Design the part that clamps a ceramic pressure cell in a vacuum gauge's steel body. Under the cell is an O-ring whose squeeze must come out the same however hard the fitter tightens.

- The body has an M20 x 1 internal thread, open at its end face. That face runs from 20 to 23 mm across.
- The cell carries a plastic spacer, 18.6 mm outside and 14 mm inside. At the right squeeze its top lies 6.5 mm below the body's end face.
- A wired plug from the cell passes up through the middle, and the wires are in place during tightening.
- An M25 x 1.5 nut has to pass over the part afterwards.
- Axial load: 183 N with overpressure.
- It sits in the dry case, outside the vacuum, and must come out again for service.
- 3,000 a year.

The squeeze has to be independent of torque, so the ring has a head that stops on the body. From its lower face to the underside of the head is 6.5 mm, both faces held to ±0.02 mm. Once the head lands, extra torque goes into the body and not into the cell.

It is turned from 303, which cuts freely; the part never meets the vacuum.

The M20 x 1 thread covers the lower 4.5 mm, with 0.6 mm chamfers at its ends. Above it a neck of 18.6 mm, 2 mm long, gives the threading tool its run-out and lets the head sit flat.

The head is 22.5 mm across, so it bears on the end face and still passes through the M25 nut. The 14 mm bore lets the plug through. A slot, 3 mm wide and 1.5 mm deep, crosses the head for a hollow key that fits round the wires.

CAD program (CadQuery, mm):

```python
"""Threaded ring."""

import cadquery as cq

EDGE = 0.3
RING_D = 20
RING_BORE = 14
RING_L = 6.5
RING_HEAD_D, RING_H, RING_NECK_D = 22.5, 9, 18.6
RING_CHAMFER, KEY_W, KEY_DEPTH = 0.6, 3, 1.5
RELIEF_W = 2

neck = cq.Workplane("XY").circle(RING_NECK_D / 2).extrude(RING_L)
head = (
    cq.Workplane("XY")
    .workplane(offset=RING_L)
    .circle(RING_HEAD_D / 2)
    .extrude(RING_H - RING_L)
    .faces(">Z")
    .edges()
    .chamfer(EDGE)
)

ring = (
    cq.Workplane("XY")
    .circle(RING_D / 2)
    .extrude(RING_L - RELIEF_W)
    .edges("%CIRCLE")
    .chamfer(RING_CHAMFER)
    .union(neck)
    .union(head)
    .faces(">Z")
    .workplane(origin=(0, 0, RING_H))
    .cskHole(RING_BORE, RING_BORE + 2 * EDGE, 90)
    .faces(">Z")
    .workplane(origin=(0, 0, RING_H))
    .rect(RING_HEAD_D + 1, KEY_W)
    .cutBlind(-KEY_DEPTH)
)

result = ring
```
